A parcel locker's door is held shut by a bolt that drops into a catch on its back. Design the catch. Depths run inward from the door's front face, heights from the catch's middle line.

- The door is 2 mm aluminium sheet, and the catch is welded to its back.
- It passes a slot 8 mm wide and 22 high in a steel sheet at 22 to 23.5 mm depth, swinging slightly sideways as it enters.
- The latch has room for it to 45.5 mm depth.
- The bolt is 6.2 mm deep, from 26.5 to 32.7 mm. Its lower end rests at 4 mm height and can lift 8 mm.
- Pushing the door shut must lift the bolt without power.
- Seal and ejector pull on the catch with up to 130 N.
- Damp air, and thousands of closings.
- One for each of 20 doors: 4,000 a year.

The profile does all the work, so the catch is a flat blank, cut by laser from 3 mm 5052-H32. It welds to the door's aluminium, and 3 mm leaves room in the 8 mm slot for the swing.

The root is 40 mm high to spread the pull over the thin door. It narrows to 18 mm before the slot. The notch runs from 26 to 33 mm, so the bolt has 0.8 mm of play in depth, and its floor lies 0.5 mm below the bolt's end. The tip slopes at 45° over its last 8 mm and pushes the bolt up as the door shuts. The catch stands 42 mm out from the back of the open door, where customers reach past it, and sharp corners and edges could cut a hand. So the tip's lower corner is rounded to 3 mm and its other corners to 1 mm, and the blank is tumbled until its edges are round to 0.5 mm. Those of the foot are drawn sharp, as they lie in the weld. In the notch, 2 x 4.5 mm of flat still bears on the bolt, with 14 MPa at 130 N.

Under the notch, 12 x 3 mm of metal remains. The 130 N pull acts about 9 mm above its middle, which gives 16 MPa in bending and 4 MPa in tension. The catch is painted with the door; on the slope and in the notch, the bolt will wear the paint off.

The part in OpenSCAD (millimetres):

```openscad
// Door hook.

$fn = 96;

DOOR_T = 2;
DOOR_DEPTH = [14, 18.5];
DOOR_PLAY = 1;
HOOK_H = 18;
HOOK_ROOT = 40;
HOOK_REACH = 44;
NOTCH = [26, 33, 6];
HOOK_ROUND = [3, 1, 0.5];  // radii of its lower corners, of the others, and of its edges and the notch's floor, where the bolt leaves no room for more
LUG_SHEET = 3;  // thickness of the hook's sheet

// Unit normal of the side from p to q, to the left of it.
function normal(p, q) = [p[1] - q[1], q[0] - p[0]] / norm(q - p);

// Move of a corner whose sides, with normals m and n, move in by a and b.
function corner_move(m, n, a, b) = [a * n[1] - b * m[1], b * m[0] - a * n[0]] / cross(m, n);

// Counterclockwise outline with a radius per corner, each side moved in by its share of inset.
function rounded(corners, radii, shares, inset) =
    let (count = len(corners))
    [for (i = [0 : count - 1])
        let (
            before = (i + count - 1) % count,
            p = corners[i],
            m = normal(corners[before], p),
            n = normal(p, corners[(i + 1) % count]),
            turn = asin(cross(m, n)),
            r = sign(turn) * radii[i],  // negative in an inner corner
            steps = r == 0 ? 0 : ceil(abs(turn) * $fn / 360),
            start = atan2(m[1], m[0]),
            centre = p + corner_move(m, n, r, r)
        )
        for (j = [0 : steps])
            steps == 0
                ? p + corner_move(m, n, shares[before] * inset, shares[i] * inset)
                : let (a = start + turn * j / steps) centre - (r - inset) * [cos(a), sin(a)]
    ];

// It is TIG-welded on the back of a door, 19 from the edge, where no blade in the door's gap reaches it or the latch.
module door_hook() {
    low = (DOOR_PLAY - HOOK_H) / 2;
    neck = DOOR_DEPTH[0];
    near = NOTCH[0];
    far = NOTCH[1];
    deep = NOTCH[2];
    top = low + HOOK_H;
    lower = HOOK_ROUND[0];
    upper = HOOK_ROUND[1];
    rim = HOOK_ROUND[2];

    // y, z and radius of each corner
    outline = [
        [DOOR_T, -HOOK_ROOT / 2, 0],
        [2 * DOOR_T, -HOOK_ROOT / 2, 0],
        [neck, low, lower],
        [HOOK_REACH, low, lower],
        [HOOK_REACH, top - 8, upper],
        [far + 3, top, upper],
        [far, top, upper],
        [far, top - deep, rim],
        [near, top - deep, rim],
        [near, top, upper],
        [neck, top, upper],
        [2 * DOOR_T, HOOK_ROOT / 2, 0],
        [DOOR_T, HOOK_ROOT / 2, 0]
    ];
    corners = [for (c = outline) [c[0], c[1]]];
    radii = [for (c = outline) c[2]];
    shares = [for (i = [0 : len(corners) - 1])
        let (middle = (corners[i] + corners[(i + 1) % len(corners)]) / 2)
        middle[0] > 2 * DOOR_T ? 1 : 0];  // the foot's edges lie in the weld

    // x and inset of each section through the sheet, round at both faces
    steps = ceil($fn / 8);
    sections = [for (side = [-1, 1], i = [0 : steps])
        let (a = 90 * (side < 0 ? i / steps - 1 : i / steps))
        [side * (LUG_SHEET / 2 - rim) + rim * sin(a), rim * (1 - cos(a))]];
    rings = [for (s = sections)
        [for (p = rounded(corners, radii, shares, s[1])) [s[0], p[0], p[1]]]];
    count = len(rings[0]);
    last = len(rings) - 1;

    polyhedron(
        points = [for (ring = rings) for (p = ring) p],
        faces = concat(
            [[for (j = [0 : count - 1]) j]],
            [for (k = [0 : last - 1], j = [0 : count - 1])
                let (next = (j + 1) % count)
                [k * count + j, (k + 1) * count + j, (k + 1) * count + next, k * count + next]],
            [[for (j = [count - 1 : -1 : 0]) last * count + j]]
        ),
        convexity = 6
    );
}

door_hook();
```
